A film winder has four upright spindles, 18 mm thick, on a 72 mm circle. This part surrounds them, turns with them, and rises 100 mm to push the finished bundle off. It rests on a bearing cup 52 mm across, whose four M4 threads lie on a 42 mm circle midway between the spindles. In the cup's centre a screw head and washer, 16 mm wide, stand 6 mm above its face. When raised, the spindle tips end 5.35 mm above that face, and a gripper then passes 15.2 mm above it to sweep the bundle away. The nearest fixed post is 180 mm from the axis. A roller on a swinging lever presses the film against the spindles. Its lever passes 10.35 mm above the cup's face when the cup is down. Before the part rises, the roller swings open, and its near side then stands 144.7 mm from the axis. The lift is up to 1,700 N, and the bundle bears on a ring about 140 mm across. One per machine, twelve a year.

The bundle must slide off sideways, so nothing may stand above the top face. The screw head needs 6 mm and the spindle tips 5.35 mm. A 6.35 mm plate covers both and leaves 8.9 mm under the gripper and 4 mm under the roller's lever.

I make it a 280 mm disc, which carries a loose bundle to its edge and clears the post by 40 mm. It passes the open roller with only 4.7 mm to spare, so it can't be made much larger. The spindle holes are 19.5 mm, 0.75 mm free all round, so the plate runs up without jamming while the spindles still turn it. A 24 mm centre hole takes the screw head, and the four M4 screws are countersunk.

The weakest line is a circle of 29 mm radius that cuts the spindle holes, where 133 mm of metal remains. Pushing at 70 mm radius gives 1,700 N × 41 mm = 70 N m on 133 × 6.35² / 6 = 894 mm³, or 78 MPa. That suits 6061-T6 and keeps the lifted mass low. It is laser-cut, countersunk and painted.

The model, in FreeCAD:

```python
"""Stripper plate."""

import math
import FreeCAD as App
import Part
from FreeCAD import Vector

PLATE_6 = 6.35
CLEAR = {3: 3.4, 4: 4.5, 5: 5.5, 6: 6.6, 8: 9, 10: 11, 12: 14}
SINK = {4: 8.96, 5: 11.2, 6: 13.44}  # ISO 10642 heads
DISC = 280
SPINDLE = 18
SPINDLE_CIRCLE = 72
SPINDLE_HOME = 30
SWIVEL_CIRCLE = 42
DOWN = Vector(0, 0, -1)


def drill(shape, points, way, d, depth, sink=0):
    """Holes from each point along way, with a 90 degree countersink of diameter sink."""
    tools = []
    for p in points:
        tools.append(Part.makeCylinder(d / 2, depth, p, way))
        if sink:
            tools.append(Part.makeCone(sink / 2, d / 2, (sink - d) / 2, p, way))
    return shape.cut(tools)


def pierce(shape, points, d, thickness, sink=0):
    """Holes through a plate that lies on the XY plane."""
    return drill(shape, [Vector(x, y, thickness) for x, y in points], DOWN, d, thickness, sink)


def circle_of(d, count, start=0):
    return [(d / 2 * math.cos(a), d / 2 * math.sin(a)) for a in (math.radians(start + 360 * k / count) for k in range(count))]


SPINDLES, SWIVEL_SCREWS = circle_of(SPINDLE_CIRCLE, 4, SPINDLE_HOME), circle_of(SWIVEL_CIRCLE, 4, SPINDLE_HOME + 45)

plate = Part.makeCylinder(DISC / 2, PLATE_6)
plate = pierce(plate, [(0, 0)], 24, PLATE_6)
plate = pierce(plate, SPINDLES, SPINDLE + 1.5, PLATE_6)
plate = pierce(plate, SWIVEL_SCREWS, CLEAR[4], PLATE_6, SINK[4])

result = plate.removeSplitter()
Part.show(result)
```
